Deckhands steady a hanging submarine by a hand line clipped to an M16 eye bolt on top of its nose, and the bolt needs a firm footing that doesn't load the plastic skin. The footing stands on an aluminium deck whose top is 255 mm below the skin's outer surface, and comes up through a 44 mm hole in the skin; the bolt has a 27 mm shank, a 35 mm collar and an eye centred 31 mm above that collar, and the line pulls with up to 300 N in any direction. One is needed a year, for use in sea water; the vehicle is never lifted by it.

A sideways pull is the worst case. The eye's centre is 288 mm above the deck, so 300 N gives 86 N m at the weld. A 40 mm round bar has a section modulus of 6,280 mm³ and sees 14 MPa there. A thinner bar would carry the line, but 40 mm also gives the 35 mm collar a full seat and leaves 12 mm of metal round the M16 thread.

It is 6061-T6, so that it welds to the deck. It is simply sawn from bar, tapped and tumbled.

The length is 257 mm, which stands 2 mm proud of the skin. The collar then tightens on the post and never clamps the skin. The thread is 32 mm deep, so the 27 mm shank can't bottom before the collar seats.

CAD program (build123d, mm):

```python
"""Eye post."""

from collections import namedtuple
from build123d import *

HULL_R = 450
LONGERON = 40
LONGERON_Z = 167
DECK_T = 8
DECK_Z = LONGERON_Z + LONGERON / 2
POST_D = 40
THREADS = {3: (3.4, 0.5, 5.5, 2.5), 4: (4.5, 0.7, 7, 3), 5: (5.5, 0.8, 8.5, 4), 6: (6.6, 1, 10, 5), 8: (9, 1.25, 13, 6),
           10: (11, 1.5, 16, 8), 12: (13.5, 1.75, 18, 10), 16: (17.5, 2, 24, 14), 20: (22, 1.5, 30, 17)}
SINK, POINT = 2.24, 0.3  # head of ISO 10642 over its thread; length of a drill's point over its diameter
ON_BASE = (Align.CENTER, Align.CENTER, Align.MIN)
Bore = namedtuple("Bore", "at d depth kind", defaults=("plain",))  # kind: plain, blind, ream, blind ream, sink, tap or blind tap


def clearance(d):
    return THREADS[d][0]


def chain(points):
    """Lines through the points; a third number makes the way to that point an arc, anticlockwise if positive."""
    for a, b in zip(points, points[1:]):
        RadiusArc(a[:2], b[:2], -b[2]) if len(b) > 2 else Line(a[:2], b[:2])


def outline(points):
    with BuildSketch() as sketch:
        with BuildLine():
            chain([*points, points[0]])
        make_face()
    return sketch.sketch


def turn(profile):
    revolve(Plane.XZ * outline(profile), Axis.Z)


def hole_shape(d, depth, kind):
    """A blind thread has three pitches of core hole under it."""
    r = d / 2
    if kind == "sink":
        wall = [(clearance(d) / 2, -depth), (clearance(d) / 2, clearance(d) / 2 - SINK * r), (SINK * r + 1, 1)]
    elif kind in ("blind", "blind ream"):
        wall = [(0, -depth - POINT * d), (r, -depth), (r, 1)]
    elif kind == "blind tap":
        pitch = THREADS[d][1]
        wall = [(r - pitch / 2, -depth - 3 * pitch), (r - pitch / 2, -depth), (r, -depth), (r, 1)]
    else:
        wall = [(r, -depth), (r, 1)]
    with BuildPart() as hole:
        turn([(0, wall[0][1])] * (wall[0][0] > 0) + [*wall, (0, 1)])
    return hole.part


def drill(bores):
    """Holes along -Z of their places."""
    for size in dict.fromkeys(b[1:] for b in bores):
        shape = hole_shape(*size)
        with Locations(*[b.at for b in bores if b[1:] == size]):
            add(shape, rotation=(0, 0, 37), mode=Mode.SUBTRACT)


DECK_TOP = DECK_Z + DECK_T
POST_L = HULL_R + 2 - DECK_TOP
POST_HOLES = [Bore(Pos(0, 0, POST_L), 16, 32, "blind tap")]

# For a hand line, not for lifting
with BuildPart() as post:
    Cylinder(POST_D / 2, POST_L, align=ON_BASE)
    drill(POST_HOLES)

result = post.part
```
